- Thumbscrew spindle that locks a sliding arm on a camera gimbal. It presses on a loose aluminium pad.
- Datum: the pad's back when tight; distances run outward along the screw.
- Threaded wall: M4 x 0.7 in cast aluminium, from 1.0 to 9.6 mm.
- Outside it sits a separate aluminium hand knob, 11 to 12 mm across, with a blind bore 3.5 mm across and 7.5 mm deep. The knob must turn with this part and must not touch the wall when tight.
- Hand torque: up to 0.3 N m, at every change of lens.
- Outdoors in dry weather, sweaty fingers.
- Three per gimbal, 150,000 a year.

150,000 small, round, threaded pins suit cold heading: no chips, and a rolled thread. Stainless 304 resists sweat.

The thread ends 10.8 mm from the tip, so it fills the wall when tight and stands 1.2 mm out of it. That gives 1.2 mm of further tightening as pad and groove wear. The plain neck before the collar is 3.55 mm across and the wall's thread at most 3.42 mm inside, so the neck can't follow the thread in. With a thread that ended at 9.8 mm, the screw would jam after 0.2 mm, and the knob would then feel tight while the arm is loose. A collar 7.5 mm across follows at 11.8 mm, 2.2 mm off the wall. It gives the knob a shoulder to be pressed against.

The outer shank is 3.55 mm across and 7 mm long. Its press fit in the knob's 3.5 mm bore carries the torque. An M4 thread rolls up from a blank of about 3.48 mm. The heading die draws the threaded end down to that, so one wire size serves both ends.

At 0.3 N m the screw pushes with about 0.3 / (0.2 x 0.004) = 375 N. Over the thread's 8.8 mm² that is 43 MPa.

The model, in CadQuery:

```python
"""Clamp stud."""

import cadquery as cq

STUD_COLLAR = (7.5, 1.8)  # across, long
STUD_THREAD, STUD_SHANK = 11.8, (3.55, 7)  # tip to collar; the thread ends 1 before it, 1.2 outside the wall, to take up wear

# A profile of (radius, z) corners, ready to revolve about z.
STUD_PROFILE = [(0, 0), (2, 0), (2, STUD_THREAD - 1), (STUD_SHANK[0] / 2, STUD_THREAD - 0.8),
                (STUD_SHANK[0] / 2, STUD_THREAD), (STUD_COLLAR[0] / 2, STUD_THREAD),
                (STUD_COLLAR[0] / 2, STUD_THREAD + STUD_COLLAR[1]), (STUD_SHANK[0] / 2, STUD_THREAD + STUD_COLLAR[1]),
                (STUD_SHANK[0] / 2, STUD_THREAD + STUD_COLLAR[1] + STUD_SHANK[1]), (0, STUD_THREAD + STUD_COLLAR[1] + STUD_SHANK[1])]

result = (
    cq.Workplane("XZ")
    .polyline(STUD_PROFILE)
    .close()
    .revolve(360, (0, 0, 0), (0, 1, 0))
    .faces("<Z").edges().chamfer(0.5)
    .faces(">Z").edges().chamfer(0.3)
    .edges("%CIRCLE").edges(cq.selectors.RadiusNthSelector(-1)).fillet(0.5)
)
```
